A track tensioner slides along an aluminium beam and is then clamped by two rows of screws. Under each row's heads something must protect the beam.

- Each row has four M6 cap screws at 12 mm pitch, heads 10 mm across and 6 mm high.
- They pass through a slot 6.6 mm wide, in the floor of a recess 11.6 mm wide and 6 mm deep.
- The row slides 35 mm along the slot. The recess has round ends of 5.8 mm radius, centred 71 mm apart.
- Each screw clamps with up to 6 kN. The beam yields at about 276 MPa.
- The heads should stand out of the recess as little as possible.
- Mud and salt water; loosened and tightened often.
- 80 a year.

A bare head would bear on the beam only outside the slot, on about 17.7 mm². At 6,000 N that is 339 MPa, and the beam would dent. One strip under all four heads bears on 176 mm² along both edges of the slot: 24,000 / 176 = 136 MPa.

The strip is 46.8 × 10.8 mm with round ends, so it slides in the recess with 0.8 mm of play and fits into its ends at both limits. Four 6.4 mm holes keep the screws at their pitch, and strip and screws move as one.

It is laser-cut from 2 mm stainless 304, which stands the mud and repeated tightening, then tumbled and passivated. The thickness lifts the heads 2 mm out of the recess; a thicker strip would lift them further.

The part in build123d (millimetres):

```python
"""Clamp strip."""

from build123d import *

CLAMP_PITCH = 12
CLAMP_SCREWS = 4
STRIP_W, STRIP_T, STRIP_HOLE = 10.8, 2, 6.4  # steel under the clamp screws' heads


def spots(points, z, up=1):
    return [Location(Plane((x, y, z), x_dir=(1, 0, 0), z_dir=(0, 0, up))) for x, y in points]


def drill(places, d, depth):
    with Locations(*places):
        Cylinder(d / 2, depth, align=(Align.CENTER, Align.CENTER, Align.MAX), mode=Mode.SUBTRACT)


STRIP_HOLES = [(CLAMP_PITCH * (k - (CLAMP_SCREWS - 1) / 2), 0) for k in range(CLAMP_SCREWS)]

with BuildPart() as strip:
    with BuildSketch():
        SlotCenterToCenter(CLAMP_PITCH * (CLAMP_SCREWS - 1), STRIP_W)
    extrude(amount=STRIP_T)
    drill(spots(STRIP_HOLES, STRIP_T), STRIP_HOLE, STRIP_T)

result = strip.part
```
